Keep wash water and rain out of a robot's electronics tub, between the tub's flat rim and the cover that rests on it. The rim measures 504 × 840 mm outside and is 21 mm wide; the cover's ledge is 18 mm wide, with its outer edge flush with the rim's. Two round stops, 8.7 mm across and 2 mm high, stand on the rim 243 mm each side of the centre, midway along the long sides, and set the closed gap. Slotted screw latches and hand knobs pull the cover down, and it is opened often. 150 a year.

The rim and ledge are folded sheet and never quite flat, so the seal has to be soft and thick enough to fill the difference. I use closed-cell foam, which does not soak up water, 3 mm thick. The stops hold the gap at 2 mm, so the foam is squeezed by a third and cannot be crushed by an overtightened knob.

It is cut as one closed ring, because a joint is where such a seal leaks first. The band is 16 mm wide and lies 1 mm inside both edges of the ledge, so nothing is pinched or shows outside.

An 8.7 mm hole goes round each stop, leaving more than 3.5 mm of foam on either side to keep the ring unbroken. A self-adhesive back holds it to the rim when the cover is lifted.

CAD program (build123d, mm):

```python
"""Cover gasket."""

from build123d import *

FOAM = 3
CLINCH = {3: (4.2, 6.3, 1.5), 4: (5.4, 7.9, 2), 5: (6.4, 8.7, 2)}  # hole, body, height
TUB_X = 231
TUB_Y = 399
RIM = 21
LEDGE = 18
KNOB_X = TUB_X + RIM - LEDGE / 2

with BuildPart() as gasket:
    with BuildSketch():
        RectangleRounded(2 * (TUB_X + RIM - 1), 2 * (TUB_Y + RIM - 1), 3)
        RectangleRounded(2 * (TUB_X + RIM - LEDGE + 1), 2 * (TUB_Y + RIM - LEDGE + 1), 3, mode=Mode.SUBTRACT)
        with GridLocations(2 * KNOB_X, 0, 2, 1):
            Circle(CLINCH[5][1] / 2, mode=Mode.SUBTRACT)
    extrude(amount=FOAM)

result = gasket.part
```
